- Task: join two neighbouring AA cells in series at the end wall of a car's battery box.
- Datum: the inner face of the box's door, heights upward.
- Cells: axes at 7.15 mm, 14.7 mm apart. One presses with its plus pip, the other through a conical spring soldered to this piece, each with 4 to 7 N.
- Seat: a slot 28.1 mm wide and 0.4 mm deep, open toward the door, with backing pads behind both cells.
- Roof: from 14.8 to 16.0 mm. Above the middle of the slot it has an opening 3.2 mm wide that reaches 1.0 mm in from the pads.
- The piece must stay in when the door is open.
- Current: 2.2 A at most.
- Dry rooms; 20 a year.

The pads take the springs' force, so this can be a thin plate: 0.3 mm brass C260, nickel-plated against tarnish. It solders well and folds without cracking.

The plate is 27.9 mm wide and 14.6 mm high, which leaves 0.1 mm at each side of the slot. Rounded corners help it in from the door's side. Between the cells its resistance is about 0.2 milliohm, so 2.2 A costs under 1 mV.

What holds it in is a 3 mm lug at the top edge. It passes up through the roof and is then folded inward over it, with an inside radius of 0.4 mm, more than the strip's thickness. The flat of the lug is 3.4 mm long; 3.1 mm of it lies on the roof, past the opening, and stops the plate from dropping out. It has a 1.5 mm hole.

The outline is laser-cut flat, since 20 a year don't pay for a stamping die. The fold is made by hand once the plate is in its slot.

The part in CadQuery (millimetres):

```python
"""Link contact. Its back, which lies on the pads, is in y = 0; the door's inner face is at z = 9.1."""

import math
import cadquery as cq

CELL_PITCH = 14.7
BOX_TOP = 25.1
BOX_ROOF = 1.2
STRIP_T, STRIP_R = 0.3, 0.4  # contacts
CONTACT_Z = (9.3, BOX_TOP - BOX_ROOF)
CONTACT_W = 13.2
CONTACT_R = 1
LUG_W = 3
LUG_L = 3.4
LUG_HOLE = 1.5


def mid(span):
    return (span[0] + span[1]) / 2


def size(span):
    return abs(span[1] - span[0])


LUG_Z = BOX_TOP
LUG_BEND_Z = LUG_Z - STRIP_R
LUG_END_Z = LUG_BEND_Z + math.pi / 2 * (STRIP_R + STRIP_T / 2) + LUG_L
cells = 2
folded = True

bend = (STRIP_T + STRIP_R, LUG_BEND_Z)
strip = (
    cq.Workplane("XZ", origin=(0, 0, mid(CONTACT_Z)))
    .rect((cells - 1) * CELL_PITCH + CONTACT_W, size(CONTACT_Z))
    .extrude(-STRIP_T)
    .edges("|Y")
    .fillet(CONTACT_R)
)
if folded:
    lug = (
        cq.Workplane("YZ")
        .moveTo(0, CONTACT_Z[1])
        .lineTo(0, LUG_BEND_Z)
        .tangentArcPoint((bend[0], LUG_Z + STRIP_T), relative=False)
        .lineTo(bend[0] + LUG_L, LUG_Z + STRIP_T)
        .lineTo(bend[0] + LUG_L, LUG_Z)
        .lineTo(bend[0], LUG_Z)
        .tangentArcPoint((STRIP_T, LUG_BEND_Z), relative=False)
        .lineTo(STRIP_T, CONTACT_Z[1])
        .close()
        .extrude(LUG_W / 2, both=True)
    )
    hole = (
        cq.Workplane("XY", origin=(0, bend[0] + LUG_L / 2, LUG_Z - 1))
        .circle(LUG_HOLE / 2)
        .extrude(2)
    )
else:
    lug = (
        cq.Workplane("XZ", origin=(0, 0, mid((CONTACT_Z[1], LUG_END_Z))))
        .rect(LUG_W, LUG_END_Z - CONTACT_Z[1])
        .extrude(-STRIP_T)
    )
    hole = (
        cq.Workplane("XZ", origin=(0, 0, LUG_END_Z - LUG_L / 2))
        .circle(LUG_HOLE / 2)
        .extrude(1, both=True)
    )

result = strip.union(lug).cut(hole)
```
